Two drag chains feed the sliding arms of a take-out robot. They need a bed to roll on beside the arms' frame.

Datum: the frame's underside and its centre line; x sideways, y rearward, z up.

- The frame's left face is at x = −160, with a T-slot for M6 slot nuts along z = 60. The face runs from y = −831 to 111.
- Both chains are 54 wide and 32 high, centred on x = −198 and −256. The undersides of their lower runs lie at z = 23.
- Their fixed ends have M4 threads facing down, 18 apart across the chain, at y = −352 (inner chain) and −203 (outer chain).
- In use the lower runs reach forward to about y = −730.
- A crash buffer and its bracket stand fixed on the robot's beam. Near the left end of the frame's travel they pass under the lines that run on rearward from the chains' fixed ends, between y = 21 and 61, and come within 12 mm of the frame's left face. Their top is at z = 19.5.
- The chains with their lines weigh about 20 N. The frame travels sideways at up to 1 m/s and stops hard; the chains must not wander off.

300 a year, indoors.

A long, lightly loaded bed with a wall on each side is a folded channel: 2 mm DC01, laser-cut, folded twice, then powder-coated.

The floor's top is at z = 23, where the chains lie. It runs from y = −800 to 100, so the lower runs stay supported at full stroke, and the lines behind them too. The inner wall lies flat on the frame and rises to z = 70, past the T-slot at z = 60. Four 6.6 mm holes there take the slot-nut screws.

The outer wall, at x = −290, rises 14 mm from the floor's underside. That keeps the outer chain on the bed when the frame stops sideways, yet leaves the chains open for laying in lines. Side clearances are 5 mm at the outer wall and 9 mm at the inner one. Two pairs of 4.5 mm holes in the floor hold the chains' fixed ends from below.

The floor's underside, at z = 21, passes only 1.5 mm above the fixed buffer. An inner fold 1° too open would lower the outer edge by 2.3 mm, into the buffer. That fold is therefore toleranced 90° +0/−1°, so that the floor can only tip upwards. The press brake is set to 89.5°, and ±0.5° is ordinary work for it. With 0.3 mm of play in the screw holes, 1.2 mm remain above the buffer. At −1° the outer chain lies 1.7 mm higher, which its bend takes up.

The model, in FreeCAD:

```python
"""Kick tray."""

import FreeCAD as App
import Part
from FreeCAD import Vector

X, Y, Z = Vector(1, 0, 0), Vector(0, 1, 0), Vector(0, 0, 1)
SIDES = (-1, 1)
CLEAR = {4: 4.5, 6: 6.6}
SHEET = 2
HOME_X = -16
PROFILE_X = 140
PROFILE_W = 40
FRAME_OUT = PROFILE_X + PROFILE_W / 2
SLOT_ZS = (20, 60)
KICK_TRAY_X, KICK_TRAY_Y, KICK_TRAY_Z = -290, (-800, 100), 23
ARM_YS = (-485, -260)
POST_Y = 47
CHAIN_XS = (-214, -272)  # the two kick chains
CHAIN_ALONG = (-86, -10)
WIDE_W = 54


def holes(points, way, d, depth):
    return [Part.makeCylinder(d / 2, depth, p, way) for p in points]


def long_edges(shape, z):
    """The edges along the whole tray at height z."""
    length = KICK_TRAY_Y[1] - KICK_TRAY_Y[0]
    return [e for e in shape.Edges if abs(e.Length - length) < 1e-3 and abs(e.CenterOfMass.z - z) < 1e-3]


floor = KICK_TRAY_Z - SHEET  # passes 1.5 above a fixed buffer: the inner fold is held to 90 degrees +0/-1, so that the floor only tips upwards
section = [
    (KICK_TRAY_X, floor + 14),
    (KICK_TRAY_X, floor),
    (-FRAME_OUT, floor),
    (-FRAME_OUT, SLOT_ZS[1] + 10),
    (-FRAME_OUT - SHEET, SLOT_ZS[1] + 10),
    (-FRAME_OUT - SHEET, KICK_TRAY_Z),
    (KICK_TRAY_X + SHEET, KICK_TRAY_Z),
    (KICK_TRAY_X + SHEET, floor + 14),
]
points = [Vector(x, KICK_TRAY_Y[0], z) for x, z in section]
tray = Part.Face(Part.makePolygon(points + points[:1])).extrude(Y * (KICK_TRAY_Y[1] - KICK_TRAY_Y[0]))

# bends
tray = tray.makeFillet(2 * SHEET, long_edges(tray, floor))
tray = tray.makeFillet(SHEET, long_edges(tray, KICK_TRAY_Z))

# screws to the frame
cuts = holes([Vector(-FRAME_OUT - SHEET, y, SLOT_ZS[1]) for y in (-780, -560, -170, 70)], X, CLEAR[6], 12)

# the two screws of each chain's last link
for x, y, along in zip(CHAIN_XS, ARM_YS, CHAIN_ALONG):
    cuts += holes([Vector(x - HOME_X + s * WIDE_W / 6, y + POST_Y - along, floor) for s in SIDES], Z, CLEAR[4], 6)

result = tray.cut(cuts)
Part.show(result)
```
